The plastic body shell of a patrol robot hangs from its roof, and its lower corners would give when someone leans on them. Props between an inner shelf and the shell must back all four corners.

Seen from above, with x along the shelf's side toward the corner and y outward from it, mm:
- The shelf's side is flat at y 0, with M5 threads at x -48 and -22.
- The shell's inner face passes near (80, 104). Its outward normal there lies 50 to 65 degrees from x, depending on the corner.
- A domed rubber pad, 16 across and 8 high, goes between prop and shell.
- Formed shells vary by a few millimetres.
- Push from outside: 100 N.
- One part should serve all corners, left and right.
- 80 a year, outdoors, sheltered by the shell but damp.

The prop has to bridge about 130 mm diagonally and be set to each shell. A strip of 3.04 mm 5052-H32, 28 wide, laser cut and bent twice, does that without a tool of its own.

The foot lies on the shelf. The arm leaves it at 45 degrees and reaches (86, 86). There a 27 mm tab turns back square to the arm and carries the pad. The worst push comes at 65 degrees from x and passes about 29 mm beside the bend at the foot: 100 N × 29 mm on a section modulus of 43 mm³ gives 67 MPa, about a third of yield. The two screws keep the foot from lifting.

The foot has two slots, 5.5 wide and 20.5 long, that let it slide 7.5 mm either way. It is pushed up to the shell and then tightened. The foot slides along x, so square to the shell it gains only 7.5 mm × cos 65° = 3.2 mm at the worst corner and 4.8 mm at 50 degrees. Slots 13.5 long, with 4 mm of slide, would gain 1.7 to 2.6 mm and not reach a shell that is 3 mm out. The pad's dome takes up the different angles of the corners. The strip is symmetric about its middle height, so turning it over makes the opposite hand.

The part in build123d (millimetres):

```python
"""Shell stay. Props the shell's lower half from the shelf; its foot lies on y = 0, and slots let it be set."""

import math
from build123d import *

def outline(corners, grow=0):
    """A flat face through corners (u, v, radius), grown all round by grow."""
    points = [Vector(u, v) for u, v, _ in corners]
    turn = math.copysign(1, sum(a.cross(b).Z for a, b in zip(points, points[1:] + points[:1])))
    ends, edges = [], []
    for k, (_, _, radius) in enumerate(corners):
        a, b = (points[k] - points[k - 1]).normalized(), (points[(k + 1) % len(points)] - points[k]).normalized()
        bend = math.atan2(a.cross(b).Z, a.dot(b))
        at = points[k] + Vector(a.Y + b.Y, -a.X - b.X) * (turn * grow / (1 + a.dot(b)))
        reach = (radius + grow * turn * math.copysign(1, bend)) * math.tan(abs(bend) / 2) if radius else 0
        ends.append((at - a * reach, at + b * reach, a))
    for k, (start, end, way) in enumerate(ends):
        if (start - ends[k - 1][1]).length > 1e-6:
            edges.append(Edge.make_line(ends[k - 1][1], start))
        if (end - start).length > 1e-6:
            edges.append(Edge.make_tangent_arc(start, way, end))
    face = Face(Wire(edges))
    return face if face.normal_at().Z > 0 else -face


def facing(azimuth, at=(0, 0, 0)):
    """The upright plane that faces an azimuth (0 is ahead, -90 the right side); u runs to the right and v upward."""
    a = math.radians(azimuth)
    return Plane(at, x_dir=(-math.sin(a), math.cos(a), 0), z_dir=(math.cos(a), math.sin(a), 0))


FRONT, RIGHT, BACK, LEFT = (facing(a) for a in (0, -90, 180, 90))
CLEAR = {3: 3.4, 4: 4.5, 5: 5.5, 6: 6.6, 8: 9}


def bent(line, thickness):
    """The section of a sheet that lies on the left of a line of points, with inside bend radii of 1.3 times its thickness."""
    points, near, far = [Vector(p) for p in line], [], []
    for k, point in enumerate(points):
        ways = [(b - a).normalized() for a, b in zip(points[max(k - 1, 0):k + 1], points[max(k - 1, 0) + 1:k + 2])]
        a, b = ways[0], ways[-1]
        left, turn = Vector(-a.Y - b.Y, a.X + b.X) / (1 + a.dot(b)), round(a.cross(b).Z)
        near.append((point.X, point.Y, abs(turn) * thickness * (1.3 + (turn > 0))))
        far.append((point.X + left.X * thickness, point.Y + left.Y * thickness, abs(turn) * thickness * (1.3 + (turn < 0))))
    return outline(near + far[::-1])


STOUT = 3.04
STAY_SLOTS = (-48, -22)
STAY_HEIGHT = 28
STAY_REACH = 86
STAY_TAB = 19

with BuildPart() as stay:
    extrude(bent([(STAY_SLOTS[0] - 14, 0), (0, 0), (STAY_REACH, STAY_REACH), (STAY_REACH - STAY_TAB, STAY_REACH + STAY_TAB)], STOUT), amount=STAY_HEIGHT / 2, both=True)
    with BuildSketch(RIGHT):
        with Locations(*[(x, 0) for x in STAY_SLOTS]):
            SlotCenterToCenter(15, CLEAR[5])  # 7.5 of slide either way moves the pad at least 3.2 square to the shell
    extrude(amount=-STOUT, mode=Mode.SUBTRACT)

result = stay.part
```
